Water cools a vacuum chamber from outside, in channels fixed to its wall. This piece is the first: water enters at its foot from a hose and rises to a level channel.

- Wall: the chamber's right side, seen from the front; flat 304L, 6 mm thick. It may form one side of the waterway. Any leak must show outside, never in the vacuum.
- Datum: a height mark on the wall.
- Hose fitting: M10x1, thread 4 mm long, pointing straight off the wall, 2 mm above the datum.
- Next channel: centreline 390 mm above the datum, running off level toward the back. It is 40 wide and 10 high, with 6 mm bevels, and carries a waterway 22 x 6 mm against the wall.
- Water at up to 3 bar, about 1.3 l/min.
- 20 a year.

Because the wall may close the waterway, the piece is an open trough milled into flat bar. Water then touches the wall directly, and every weld lies on the outside. It is 304L like the wall, so the two weld without trouble.

The section repeats the next channel: 40 x 10 mm with 6 mm bevels, and a groove 22 x 6 mm. That leaves 9 mm lands on the wall and a 4 mm roof, just enough for the fitting's 4 mm thread. At 3 bar the roof sees 0.5 x 0.3 x 22²/4² = 4.5 MPa.

The top is cut at 45°, so the level channel meets it on a mitre and the waterway turns the corner at full width. The foot is closed: the groove ends 11 mm below the datum and the bar 9 mm further on. The groove's end corners have 7 mm radii, which an end mill leaves by itself.

The model, in build123d:

```python
"""Front riser."""

from build123d import *

CHANNEL_W, CHANNEL_H, CHANNEL_BEVEL, WATER_W, WATER_H, WATER_END_R = 40, 10, 6, 22, 6, 7
LOW_LINK_Z = 815
HIGH_LINK_Z = 1205
CUT = Mode.SUBTRACT


def slab(w, h, z, r=0, at=((0, 0),), on=Plane.XY, mode=Mode.ADD):
    """Rectangles with corner radius r, from z[0] to z[1] over a plane."""
    with BuildSketch(on.offset(z[0])) as outline, Locations(*at):
        RectangleRounded(w, h, r) if r else Rectangle(w, h)
    extrude(outline.sketch, z[1] - z[0], dir=on.z_dir, mode=mode)


def boss(d, z, at=((0, 0),), on=Plane.XY, mode=Mode.ADD):
    with BuildSketch(on.offset(z[0])) as outline, Locations(*at):
        Circle(d / 2)
    extrude(outline.sketch, z[1] - z[0], dir=on.z_dir, mode=mode)


def drill(d, z, at=((0, 0),), on=Plane.XY):
    boss(d, z, at, on, CUT)


def prism(points, z, on=Plane.XY, mode=Mode.ADD):
    with BuildSketch(on.offset(z[0])) as outline:
        Polygon(*points, align=None)
    extrude(outline.sketch, z[1] - z[0], dir=on.z_dir, mode=mode)


CHANNEL_SIDE = [(0, CHANNEL_W / 2), (CHANNEL_H - CHANNEL_BEVEL, CHANNEL_W / 2), (CHANNEL_H, CHANNEL_W / 2 - CHANNEL_BEVEL)]
CHANNEL = [(h, -across) for h, across in CHANNEL_SIDE] + CHANNEL_SIDE[::-1]
RISER_L = HIGH_LINK_Z - LOW_LINK_Z
WALL_FITTING_Z = 2
falling = False

with BuildPart() as riser:
    prism(CHANNEL, (-CHANNEL_W / 2, RISER_L + CHANNEL_W))
    slab(WATER_W, 2 * RISER_L + WATER_W, (0, WATER_H), WATER_END_R, [(0, RISER_L)], Plane.YZ, CUT)
    split(bisect_by=Plane((0, 0, RISER_L), z_dir=(0, -1, -1)))
    drill(10, (0, CHANNEL_H), [(0, WALL_FITTING_Z)], Plane.YZ)  # M10x1
    if falling:
        mirror(about=Plane.XZ, mode=Mode.REPLACE)

result = riser.part
```
